This part keeps the grease of a robot's waist drive away from the cables that rise through its middle. It stands still; the robot turns round it at up to 85°/s.

Datum z = 0 is the underside of the cast base's floor. The floor is 16 mm thick and has a bore of 100 mm, with a 2.8 mm chamfer at the lower mouth for an O-ring of 2 mm cord. Four M6 threads, 8 mm deep, lie round it on a 120 mm circle. They lie in a faced pad, 164 mm across, on the floor's underside; below it the base is open. From z = 78 to 185 a hollow shaft with a 104 mm bore spins round the part at about 500 rpm. A lip seal for a 100 mm shaft sits in the turret from z = 232 to 244.

The cable bundle is 35 mm thick, twists by half a turn each way and leans on the upper mouth. 400 a year.

Seal, base bore and spinning shaft fix the outside at 100 mm; I turn it to 99.96 mm, which slides into the bore and clears the shaft by 2 mm all round. The tube ends at z = 252, 8 mm past the seal.

It is C45, turned from hollow bar, because the lip needs a hard-wearing, round surface. Turning alone leaves a fine spiral that can carry grease past the lip, and blackening doesn't remove it. So I leave the lip's track, from z = 230 to 246, 0.2 mm thicker in turning and have it plunge ground after blackening, to the same 99.96 mm and to Ra 0.2 to 0.8 µm. The wheel doesn't travel along the tube, so it leaves no spiral. The bore is 86 mm. That leaves a 7 mm wall and plenty of room for a 35 mm bundle to twist and lean. Both mouths of the bore have a 2 mm chamfer where cables touch.

A flange of 136 x 10 mm comes up against the floor from below and squeezes the O-ring in its chamfer. Four holes of 7 mm take the M6 screws with play, so the bore alone centres the tube. The outer edges are broken by 1.5 mm, which also helps the seal over the top. The finish is blackened, apart from the ground track, which is greased when the seal goes on.

CAD program (CadQuery, mm):

```python
"""Guard tube."""

import cadquery as cq

TUBE_D, TUBE_BORE, TUBE_L, TUBE_FLANGE, TUBE_FLANGE_T = 100, 86, 252, 136, 10
TUBE_HOLES_PCD, TUBE_HOLES_D = 120, 7

flange = (
    cq.Workplane("XY", origin=(0, 0, -TUBE_FLANGE_T))
    .circle(TUBE_FLANGE / 2)
    .extrude(TUBE_FLANGE_T)
    .edges("%CIRCLE")
    .chamfer(1.5)
)

# The seal's track, from z = 230 to 246, is plunge ground to this size after blackening, Ra 0.2 to 0.8
tube = (
    cq.Workplane("XY", origin=(0, 0, -TUBE_FLANGE_T))
    .circle((TUBE_D - 0.04) / 2)
    .extrude(TUBE_FLANGE_T + TUBE_L)
    .faces(">Z")
    .edges()
    .chamfer(1.5)
)

result = (
    flange.union(tube)
    .faces("<Z")
    .workplane()
    .hole(TUBE_BORE)
    .edges(cq.selectors.RadiusNthSelector(0))
    .chamfer(2)
    .faces("<Z")
    .workplane()
    .polarArray(TUBE_HOLES_PCD / 2, 45, 360, 4)
    .hole(TUBE_HOLES_D)
)
```
